An ultrasound probe hangs from the tool face of a small gantry machine, in a moulded cup of clear acrylic. The cup needs a back to hang by.

- Datum: the probe's top and its axis.
- The cup's flat back is 72 mm wide and 44 mm high, upward from the datum, 28 mm behind the axis. It will be cemented.
- The tool face starts 42 mm above the datum and runs up another 228 mm. It has vertical slots for M5 nuts, 60 mm apart. It may lie 30 to 50 mm behind the axis.
- Load: 2 kg on the probe's axis. The probe's contact face, 66 mm below the datum, should move less than 0.05 mm under it.
- Heavier tools on the same plate may want more fixing points.
- Water drips are normal. 2,000 a year.

Acrylic is chosen because the cup is acrylic: the cement bonds like to like, and water doesn't harm it.

Stiffness sets the thickness. The load, 19.6 N at 43 mm from the tool face, puts 843 N mm on the plate where it leaves the face's lower edge. The first screws are 51 mm higher. With 15 mm of acrylic at 3,000 MPa the plate turns 0.00024 rad there, which is 0.025 mm at the contact face 108 mm below. An 8 mm plate would give about 0.14 mm and fail.

It is 72 mm wide like the cup, and 147 mm high. Eight 5.5 mm holes stand in two columns 60 mm apart, 93 to 138 mm above the datum. Two screws carry the probe, and the other rows are there for heavier tools.

Such a thick flat piece would sink and cool slowly in a mould, so it is routed from cast sheet. The corners have 3 mm radii.

The part in CadQuery (millimetres):

```python
"""Probe plate. y runs up from the probe's top; the face toward the cup is z = 0."""

import cadquery as cq

CLEAR = {3: 3.4, 4: 4.5, 5: 5.5}
HOLDER_W = 72
HOLDER_H = 147
HOLDER_T = 15
HOLDER_HOLES = (93, 108, 123, 138)
HOLDER_SCREW_X = 30
HOLDER_BOLT_HOLES = [(x * HOLDER_SCREW_X, y) for x in (-1, 1) for y in HOLDER_HOLES]

plate = (
    cq.Workplane("XY")
    .box(HOLDER_W, HOLDER_H, HOLDER_T, centered=(True, False, False))
    .translate((0, 0, -HOLDER_T))
    .edges("|Z")
    .fillet(3)
)
holes = (
    cq.Workplane("XY")
    .pushPoints(HOLDER_BOLT_HOLES)
    .circle(CLEAR[5] / 2)
    .extrude(-HOLDER_T)
)

result = plate.cut(holes)
```
